The robot's 8.5 kg battery sits in a well in the chassis floor and must not jump out when the wheels hit a sill. Design what holds it down.

Take the floor's top face and the battery's centre line as datum. The battery is 168 mm wide and stands 44 mm above the floor. Two foam pads, 10 mm thick, 30 wide and 100 long, lie on it 50 mm either side of the centre line, and should be squeezed by a quarter. The floor has four M4 threads, 108 mm either side of the centre line and 70 mm apart along it. An electronics tray hangs over everything, its underside 60 mm above the floor. Allow for 250 N upward, about 3 g. The battery comes out for service from above. 100 a year.

A hat-shaped bridge over the battery needs only four screws from above, and comes off with them. I make it from 2 mm 5052 sheet, which bends well, laser-cut and folded four times, feet first.

The inside height is 44 + 7.5 = 51.5 mm, which squeezes the foam by a quarter. The top is then at 53.5 mm, clear of the tray. The bridge is 100 mm wide, to cover the pads' length. Its walls stand 8 mm clear of the battery on each side, so the strap drops over the pack without scraping it.

With 125 N at each pad, 42 mm from a wall, the top sees at most 5.3 N m. Over 100 x 2 mm that is 79 MPa, well inside what this alloy bears. The feet are 22 mm long, with 4.5 mm holes and rounded corners.

CAD program (CadQuery, mm):

```python
"""Battery strap. Its x runs along the robot."""

import cadquery as cq

STEEL = 4
FLOOR_Z = 157
FLOOR_TOP = FLOOR_Z + STEEL
BATTERY_W = 168
BATTERY_TOP = 205
BATTERY_PAD = 10
STRAP_Y, STRAP_T, STRAP_SCREW_X = (160, 260), 2, 108
STRAP_TOP = BATTERY_TOP + BATTERY_PAD * 0.75 + STRAP_T  # it squeezes the pads by a quarter


def hat_section(half, width, height, thickness, foot, corner):
    """A bent hat along x, standing on z = 0."""
    r = thickness
    return (
        cq.Workplane("YZ")
        .moveTo(0, height)
        .lineTo(half - 2 * r, height)
        .tangentArcPoint((half, height - 2 * r), relative=False)
        .lineTo(half, 2 * r)
        .tangentArcPoint((half + r, thickness), relative=False)
        .lineTo(half + r + foot, thickness)
        .lineTo(half + r + foot, 0)
        .lineTo(half + r, 0)
        .tangentArcPoint((half - thickness, 2 * r), relative=False)
        .lineTo(half - thickness, height - 2 * r)
        .tangentArcPoint((half - 2 * r, height - thickness), relative=False)
        .lineTo(0, height - thickness)
        .close()
        .extrude(width / 2, both=True)
        .edges("|Z and >Y")
        .fillet(corner)
        .mirror("XZ", union=True)
    )


half = (STRAP_Y[1] - STRAP_Y[0]) / 2
strap = (
    hat_section(BATTERY_W / 2 + 10, 2 * half, STRAP_TOP - FLOOR_TOP, STRAP_T, 22, 4)
    .copyWorkplane(cq.Workplane("XY"))
    .rarray(2 * (half - 15), 2 * STRAP_SCREW_X, 2, 2)
    .circle(4.5 / 2)
    .cutBlind(STRAP_T)
)

result = strap
```
